Design the holder for a joint's angle sensor, 120 a year. Take y from the joint's axis toward the sensor, x across, and z from the inner face of a belt guard.

The holder sits on a round housing. This has radius 44.7 mm up to z 18.4, then a waist of radius 42 mm up to z 27.4. Two M3 threads enter the waist radially at z 22.9, 20° either side of y.

The sensor is 12.7 mm across and 11 mm long, with an M6 bush 4.6 mm long and a 2 mm nut below. Its mounting face is at z 15.4, its axis at y 52.5. It must slide along y to fit and tension a light toothed belt at z 0.6 to 4.6. The belt's pulley reaches 11.4 mm from the sensor's axis.

The guard is screwed on at x ±14.5, y 57, and needs support at z 0. A cover's inside wall passes through (±21, 57), (±12, 66) and (0, 70). The place is dry and greasy.

The holder has to hug a stepped cylinder, carry a sliding sensor and reach down past a belt. Sintered PA12 makes that in one piece; milling would need several set-ups for a part that carries only belt tension and a light guard.

- **Saddle:** it enters the waist with 0.3 mm of room at each side, so the groove locates it along the axis. The two screw heads seat on 3 mm of nylon.
- **Shelf:** 2 mm thick, which leaves the bush enough thread for its nut. Its 6.4 mm slot is open toward the joint. The sensor slides in to take the belt and out about 1 mm past nominal to tension it.
- **Sensor bay:** 15 mm wide for the 12.7 mm body.
- **Posts:** two of 6.4 mm, 13.4 mm long, come down outside the belt to the guard. Their 2.3 mm pilots take thread-forming screws.

The outline is 38 mm wide and tapers to 20 mm at the far end, to stay inside the cover.

The part in build123d (millimetres):

```python
"""Sensor mount. A saddle in the housing's waist, a slotted shelf that sets the belt's tension, and two posts for the belt's guard.
The guard's inner face lies at z 10.6 here, so every z is 10.6 more than in the brief."""

import math
from build123d import *

CLEAR = {3: 3.4, 4: 4.5, 5: 5.5, 6: 6.6, 8: 9}
TAPPING_PILOT = 2.3
DISC_R = 44.7
WAIST_R = 42
FLANGE_TOP = 29
WAIST_TOP = 38
MOUNT_SCREWS = (70, 110)
MOUNT_SCREW_Z = 33.5
MOUNT_SEAT_R = 45
BOARD_Z = 57
SENSOR_Y, SHELF_Z, SHELF_TOP, GUARD_T, GUARD_HOLES = 52.5, 24, 26, 2, [(-14.5, 57), (14.5, 57)]
DRUM_R = 47
COVER_Z = 8.6
WALL = 2
POD_Y = 50
POD_R = 22
SOCKET_AT = 44
SOCKET_ANGLES = (45, 135)
SOCKET_BOSS = 12.5
UP = (Align.CENTER, Align.CENTER, Align.MIN)
DOWN = (Align.CENTER, Align.CENTER, Align.MAX)


def sin(a):
    return math.sin(math.radians(a))


def cos(a):
    return math.cos(math.radians(a))


def around(d, angles, start=0):
    """Points on a circle, at these angles or evenly spaced if a count is given."""
    if isinstance(angles, int):
        angles = [start + 360 * k / angles for k in range(angles)]
    return [(d / 2 * cos(a), d / 2 * sin(a)) for a in angles]


def level(points, z, under=False):
    return [Pos(x, y, z) * Rot(180 * under, 0, 0) for x, y in points]


def radial(r, z, angles):
    return [Rot(0, 0, a) * Pos(r, 0, z) * Rot(0, 90, 0) for a in angles]


def outline(points):
    """A face through points (x, y) or (x, y, corner radius)."""
    if sum(a[0] * b[1] - b[0] * a[1] for a, b in zip(points, [*points[1:], points[0]])) < 0:
        points = points[::-1]
    with BuildSketch() as face:
        Polygon(*[p[:2] for p in points], align=None)
        for x, y, r in (p for p in points if len(p) == 3):
            fillet(face.vertices().sort_by_distance((x, y, 0))[0], r)
    return face.sketch


def both_sides(half):
    return [*half, *[(-p[0], *p[1:]) for p in half[::-1]]]


def wrapped(circles):
    """The face inside a taut line round circles (x, y, r), taken anticlockwise."""
    pairs = list(zip(circles, [*circles[1:], circles[0]]))
    ways = [math.degrees(math.atan2(b[1] - a[1], b[0] - a[0]) - math.acos((a[2] - b[2]) / math.dist(a[:2], b[:2]))) for a, b in pairs]
    rim = lambda c, a: (c[0] + c[2] * cos(a), c[1] + c[2] * sin(a))
    with BuildSketch() as face:
        with BuildLine():
            for k, (a, b) in enumerate(pairs):
                ThreePointArc(rim(a, ways[k - 1]), rim(a, ways[k - 1] + (ways[k] - ways[k - 1]) % 360 / 2), rim(a, ways[k]))
                Line(rim(a, ways[k]), rim(b, ways[k]))
        make_face()
    return face.sketch


def raise_face(face, z0, z1, mode=Mode.ADD, plane=Plane.XY):
    extrude(plane.offset(z0) * face, z1 - z0, dir=plane.z_dir, mode=mode)


def rod(d, z0, z1, at=((0, 0),), mode=Mode.ADD):
    with Locations(*level(at, z0)):
        Cylinder(d / 2, z1 - z0, align=UP, mode=mode)


def block(x0, x1, y0, y1, z0, z1, mode=Mode.ADD):
    with Locations((x0, y0, z0)):
        Box(x1 - x0, y1 - y0, z1 - z0, align=Align.MIN, mode=mode)


def drilled(d, depth, places):
    with Locations(*places):
        Cylinder(d / 2, depth, align=DOWN, mode=Mode.SUBTRACT)


def oblong(w, h, r=0, x=0, y=0):
    return outline([(x + i * w / 2, y + j * h / 2, *([r] if r else [])) for i, j in ((-1, -1), (1, -1), (1, 1), (-1, 1))])


SOCKETS = around(2 * SOCKET_AT, SOCKET_ANGLES)


def pod(inset=0.0, boss_inset=None):
    """The cover's outline: the drum, a boss at each socket and the pod between them."""
    boss = SOCKET_BOSS - (inset if boss_inset is None else boss_inset)
    return wrapped([(0, 0, DRUM_R - inset), (*SOCKETS[0], boss), (0, POD_Y, POD_R - inset), (*SOCKETS[1], boss)])


top = WAIST_TOP - 0.3
with BuildPart() as mount:
    raise_face(outline(both_sides([(19, 34), (19, 57), (10, 66)])), SHELF_Z, top)
    block(-7.5, 7.5, 34, SENSOR_Y + 8.5, SHELF_TOP, top, Mode.SUBTRACT)
    raise_face(oblong(6.4, 20, 3.1, y=SENSOR_Y - 6), SHELF_Z, SHELF_TOP, Mode.SUBTRACT)
    rod(6.4, COVER_Z + GUARD_T, SHELF_Z, GUARD_HOLES)
    drilled(TAPPING_PILOT, 10, level(GUARD_HOLES, COVER_Z + GUARD_T, True))
    rod(2 * WAIST_R, COVER_Z, top, mode=Mode.SUBTRACT)
    rod(2 * DISC_R + 1, COVER_Z, FLANGE_TOP + 0.3, mode=Mode.SUBTRACT)
    raise_face(pod(WALL + 0.4), COVER_Z, BOARD_Z, Mode.INTERSECT)
    drilled(CLEAR[3], 14, radial(MOUNT_SEAT_R + 10, MOUNT_SCREW_Z, MOUNT_SCREWS))
    drilled(6.4, 20, radial(MOUNT_SEAT_R + 20, MOUNT_SCREW_Z, MOUNT_SCREWS))

result = mount.part
```
